A machinery bay on a truck needs a roof in two equal halves, end to end. Both come off when a compressor or tank is craned out.

Measure from one half's outer front corner. The half covers 720 mm across and 2,835 mm along. It lies on two welded 50 mm rails, whose centre lines are 25 and 693 mm from the outer edge. Each rail has M6 threads at 110, 1,417.5 and 2,725 mm along. After welding, the end threads may stand up to 2 mm off lengthwise. The halves meet over the compressor, where no rail crosses under the joint. The front half's front end lies on the bay's 2 mm front wall. The rear half's back end meets the 2 mm rear wall, which is as high as the roof's top.

The roof sheds rain, dripping water and concrete splashes. Nobody walks on it. 20 halves a year.

With no one standing on it, a flat 2 mm sheet of DC01 is enough. It weighs 0.72 x 2.831 x 15.7 = 32 kg, which two people can lift off. Laser cutting makes the outline and holes in one go, and the sheet is painted before it is screwed on.

Six M6 screws hold it. The two in the middle have round 6.6 mm holes and place the sheet. The four at the ends stand in slots 10 mm long, which let an M6 screw sit 2 mm either way, so the end threads' error does not keep the screws out. A screw that sits 2 mm off leaves 2 mm of its slot open beside its 10 mm head, so each end screw has an 18 mm washer under its head against the rain. It still reaches 2 mm past the slot's open end.

Sheets of the full 2,835 mm would meet each other and the rear wall with no gap. The end threads do not shift a sheet, but the middle ones do: if they too are 2 mm off, the halves can close on each other by 4 mm, and full-length ones would foul. So the back end is cut 4 mm shorter, which makes the sheet 2,831 mm long, with the holes left where they are. That leaves 4 mm at the joint and at the rear wall, and the front half's front end stays on its wall. Through bare seams water would run onto the compressor, so butyl roof tape 75 mm wide covers the joint and both outer ends, folded down over the walls. It is renewed whenever a half comes off.

Both halves are cut alike, back end included, so one drawing serves both.

CAD program (FreeCAD, mm):

```python
"""Right roof. x = 0 is the truck's middle, and the outer edge lies at x = -1250; y runs back from the half's front edge, and z up from its underside."""

import FreeCAD as App
import Part
from FreeCAD import Vector


def spaced(first, last, count):
    return [first + (last - first) * k / (count - 1) for k in range(count)]


def grid(us, vs):
    return [(u, v) for u in us for v in vs]


CLEAR = {3: 3.4, 6: 6.6, 8: 9, 10: 11, 12: 13.5, 16: 17.5, 20: 22}  # clearance holes
HALF_WIDTH, BODY_END = 1250, 6920
BAY_X = 530
RIGHT_BAY_START = 1250
BAY_MIDDLE = (RIGHT_BAY_START + BODY_END) / 2
POST = 50
SKIN_T = 2
OUTER_POST_X, INNER_POST_X = HALF_WIDTH - POST / 2, BAY_X + SKIN_T + POST / 2
ROOF_SCREW_Y = spaced(110, BODY_END - BAY_MIDDLE - 110, 3)
ROOF_SCREWS = grid((-OUTER_POST_X, -INNER_POST_X), ROOF_SCREW_Y)
ROOF_SLOT = 10  # the middle screws place a roof, and those at its ends stand in slots of this length, under 18 mm washers
ROOF_GAP = 4  # behind each half, under the tape: the middle threads may bring the halves so much closer


def slot(x, y, length, width, height):
    """A slot along y, centred on (x, y), with its overall length."""
    r = width / 2
    h = (length - width) / 2
    a, b = Vector(x + r, y - h, 0), Vector(x + r, y + h, 0)
    c, d = Vector(x - r, y + h, 0), Vector(x - r, y - h, 0)
    wire = Part.Wire([
        Part.LineSegment(a, b).toShape(),
        Part.Arc(b, Vector(x, y + h + r, 0), c).toShape(),
        Part.LineSegment(c, d).toShape(),
        Part.Arc(d, Vector(x, y - h - r, 0), a).toShape(),
    ])
    return Part.Face(wire).extrude(Vector(0, 0, height))


piece = Part.makeBox(HALF_WIDTH - BAY_X, BODY_END - BAY_MIDDLE - ROOF_GAP, SKIN_T, Vector(-HALF_WIDTH, 0, 0))
for x, y in ROOF_SCREWS:
    if y == ROOF_SCREW_Y[1]:
        piece = piece.cut(Part.makeCylinder(CLEAR[6] / 2, SKIN_T, Vector(x, y, 0)))
    else:
        piece = piece.cut(slot(x, y, ROOF_SLOT, CLEAR[6], SKIN_T))

result = piece
Part.show(result)
```
